- Holds one disc magnet at the edge of a blimp gondola's hatch opening, so that the hatch snaps shut.
- Magnet: 6 mm diameter, 2 mm thick. It must end level with the face toward the hatch, where it meets an equal magnet. The axis of both is 5 mm from the side frame, in line with the middle of the slot's length.
- Side frame: 3 mm thick, standing square to that face. It has a through slot 6.2 mm long and 3.2 mm high; the slot's middle is 2.5 mm behind the magnet's face.
- Load: the pull of one magnet pair each time the hatch is opened, taken here as 10 N.
- Four on each craft, at one craft a year.

The pull tries to tear the block off the frame, so glue alone should not hold it. A peg 6 × 3 mm reaches through the frame's 3 mm. The magnet pulls 5 mm out from the frame, so the peg works mostly in bending: 10 N × 5 mm on a section modulus of 6 × 3² / 6 = 9 mm³ is 5.6 MPa, well under the 30 MPa or so that printed ABS bears along its layers. The shear, 10 N on 18 mm², adds only 0.6 MPa.

The block itself is 10 × 10 × 4 mm. Its pocket is 6.2 mm wide and 2 mm deep, which puts the magnet level with the face and leaves 1.9 mm of wall beside it and 2 mm behind it. A 0.3 mm chamfer at the mouth starts the magnet and takes spare glue.

It is printed in ABS with the pocket upward. The peg is flush with the block's back, so both lie on the print bed and no support is needed. The block has no left or right, so the same piece fits all four corners.

The model, in build123d:

```python
"""Magnet block. The face toward the hatch is at z = 0 and the pocket opens downward; turn it over to print."""

from build123d import *

PLY = 3
PLAY = 0.2  # of the magnet in its pocket, across the diameter
MAGNET_D, MAGNET_H, BLOCK, BLOCK_H, PEG_W, PEG_T = 6, 2, 10, 4, 6, 3
UP, DOWN = (Align.CENTER, Align.CENTER, Align.MIN), (Align.CENTER, Align.CENTER, Align.MAX)

with BuildPart() as block:
    Box(BLOCK, BLOCK, BLOCK_H, align=UP)
    with Locations((0, (BLOCK + PLY) / 2, BLOCK_H)):
        Box(PEG_W, PLY, PEG_T, align=DOWN)
    Cylinder((MAGNET_D + PLAY) / 2, MAGNET_H, align=UP, mode=Mode.SUBTRACT)
    chamfer(block.edges().filter_by(GeomType.CIRCLE).group_by(Axis.Z)[0], 0.3)

result = block.part
```
